A racing quadcopter needs a propeller that turns anticlockwise, seen from above, and lifts.

- Diameter 76.2 mm (three inches), pitch 50.8 mm (two inches).
- Thrust is 1.25 N at 30,000 rpm; the motor's peak torque is 8.2 mN m, and about 11 in braking.
- The shaft is smooth hardened steel, 1.49 mm across, and stands 4.7 mm above the motor's bell. The bell offers a flat seat up to 4.6 mm across, with no threads or keys.
- It is pushed on and pulled off at the track with pocket tools, and must not come off in flight.
- Neighbouring shafts are 81.3 mm away, with equal propellers.
- It often strikes grass and netting, and should bend before it breaks.
- Our small press fills thin sections only with easy-flowing plastics.
- 10,000 a year go on new aircraft.

Thin blades that bend before they break, from a small press, lead to unfilled nylon, injection moulded. There are two blades, about 11 mm wide at 16 mm radius. Beyond the root they thin from 1.1 mm to 0.65 at the tip, with a 0.3 mm trailing edge, about as thin as the material fills. The outer third has the full 50.8 mm pitch, since most lift arises there.

With no threads or keys to use, the hub must grip the shaft. Its 1.55 mm bore has three ribs, 0.6 mm wide, with 1.4 mm between them: 0.09 mm tight on the shaft. Ribs yield more evenly than a full tight bore, and centre the hub. A ramp leads the shaft in. At the loosest size I estimate 16 N and 12 mN m of hold, just above the braking torque, to be tested.

The hub is an ellipse of 9.6 × 7.4 mm, longer toward the blades, and 4.7 mm high, flush with the shaft. It also has two 1.9 mm holes.

CAD program (CadQuery, mm):

```python
"""Propeller CCW."""

import math
import cadquery as cq

SHAFT_TOP = 15.7
LEAD_IN = 0.3
CAP_TOP = 11
PROP_D = 76.2
HUB_L, HUB_W, HUB_H, HUB_EDGE, HUB_DRAFT = 9.6, 7.4, SHAFT_TOP - CAP_TOP, 0.35, 0.6
HUB_HOLE, HUB_HOLE_PITCH = 1.9, 5
HUB_BORE, HUB_GRIP_D, HUB_RIBS, HUB_RIB_W, HUB_RIB_Z = 1.55, 1.4, 3, 0.6, 0.9  # ribs along the bore centre it on a 1.5 shaft and carry the motor's torque
BLADE_LAND, BLADE_ROOT, BLADE_STEP = 0.3, 2.6, 4.5
BLADE = [
    (2.0, 3.4, -2.2, 1.3, 2.3, 0.1), (4.1, 4.1, -4.0, 1.3, 1.1, 0.35), (5.4, 4.7, -4.9, 1.2, 0.95, 0.5),
    (5.7, 4.7, -4.9, 1.2, 0.85, 0.55), (5.5, 4.45, -4.5, 1.2, 0.8, 0.5), (5.0, 4.05, -3.9, 1.3, 0.75, 0.45),
    (4.4, 3.5, -3.1, 1.45, 0.7, 0.4), (3.8, 3.05, -2.3, 1.6, 0.7, 0.3), (3.1, 2.6, -1.3, 1.7, 0.65, 0.2)]  # the tips are as thin as nylon fills
BLADE_TIP = [(34, 4.2), (36.4, 2.9), (37.7, 0.8), (PROP_D / 2, -1.8)]
CHORD_AT = [0, 0.02, 0.15, 0.4, 0.65, 0.88, 0.97, 1]  # control points, from the leading edge
CHORD_FULL = [0, 1.1, 1.2, 1.1, 1, 0.7, 0.3, 0]
DRAFT = 1


def pin(x, y, z, d, length):
    """A drafted pin with its tip, d across, at z; its root lies length above (below, if negative)."""
    grow = abs(length) * math.tan(math.radians(DRAFT / 2))
    return cq.Workplane(obj=cq.Solid.makeCone(
        d / 2, d / 2 + grow, abs(length), cq.Vector(x, y, z), cq.Vector(0, 0, math.copysign(1, length))))


def blade_line(row, side):
    """Control points (y, z) from the leading to the trailing edge: side 1 the back, -1 the face, 0 the camber line."""
    y0, z0, y1, z1, thick, camber = row
    return [(y0 + (y1 - y0) * u, z0 + (z1 - z0) * u + 4 * camber * u * (1 - u) + side * (BLADE_LAND + (thick - BLADE_LAND) * full) / 2) for u, full in zip(CHORD_AT, CHORD_FULL)]


def blade_edge(x, row, side):
    return cq.Edge.makeBezier([cq.Vector(x, y, z) for y, z in blade_line(row, side)])


def blade_stations():
    return [(BLADE_ROOT + k * BLADE_STEP, row) for k, row in enumerate(BLADE)]


def blade():
    sections = []
    for x, row in blade_stations():
        back, face = blade_edge(x, row, 1), blade_edge(x, row, -1)
        sections.append(cq.Wire.assembleEdges([
            back,
            cq.Edge.makeLine(back.endPoint(), face.endPoint()),
            face,
            cq.Edge.makeLine(face.startPoint(), back.startPoint()),
        ]))
    beyond_tip = (
        cq.Workplane("XY")
        .spline(BLADE_TIP)
        .lineTo(PROP_D, BLADE_TIP[-1][1])
        .lineTo(PROP_D, BLADE_TIP[0][1])
        .close()
        .extrude(HUB_H)
    )
    return cq.Workplane(obj=cq.Solid.makeLoft(sections)).cut(beyond_tip)


def hub_rib():
    """It rises out of the bore by a ramp."""
    return (
        cq.Workplane("XZ")
        .polyline([
            (HUB_BORE / 2 + 0.05, HUB_RIB_Z - 2 * LEAD_IN),
            (HUB_BORE / 2 + 0.05, HUB_H),
            (HUB_GRIP_D / 2, HUB_H),
            (HUB_GRIP_D / 2, HUB_RIB_Z),
        ])
        .close()
        .revolve(360, (0, 0), (0, 1))
        .intersect(cq.Workplane("XY").box(HUB_BORE, HUB_RIB_W, HUB_H, centered=(False, True, False)))
    )


def make_propeller_ccw():
    one, rib = blade(), hub_rib()
    lean = HUB_H * math.tan(math.radians(HUB_DRAFT))
    propeller = (
        cq.Workplane("XY")
        .ellipse(HUB_L / 2, HUB_W / 2)
        .workplane(offset=HUB_H)
        .ellipse(HUB_L / 2 - lean, HUB_W / 2 - lean)
        .loft()
        .faces(">Z")
        .edges()
        .fillet(HUB_EDGE)
        .union(one)
        .union(one.rotate((0, 0, 0), (0, 0, 1), 180))
        .cut(cq.Workplane("XY").circle(HUB_BORE / 2).extrude(HUB_H))
        .cut(cq.Workplane(obj=cq.Solid.makeCone(HUB_BORE / 2 + LEAD_IN, HUB_BORE / 2, LEAD_IN)))
    )
    for k in range(HUB_RIBS):
        propeller = propeller.union(rib.rotate((0, 0, 0), (0, 0, 1), 90 + k * 360 / HUB_RIBS))
    for side in (1, -1):
        propeller = propeller.cut(pin(side * HUB_HOLE_PITCH / 2, 0, 0, HUB_HOLE, HUB_H))
    return propeller


result = make_propeller_ccw()
```
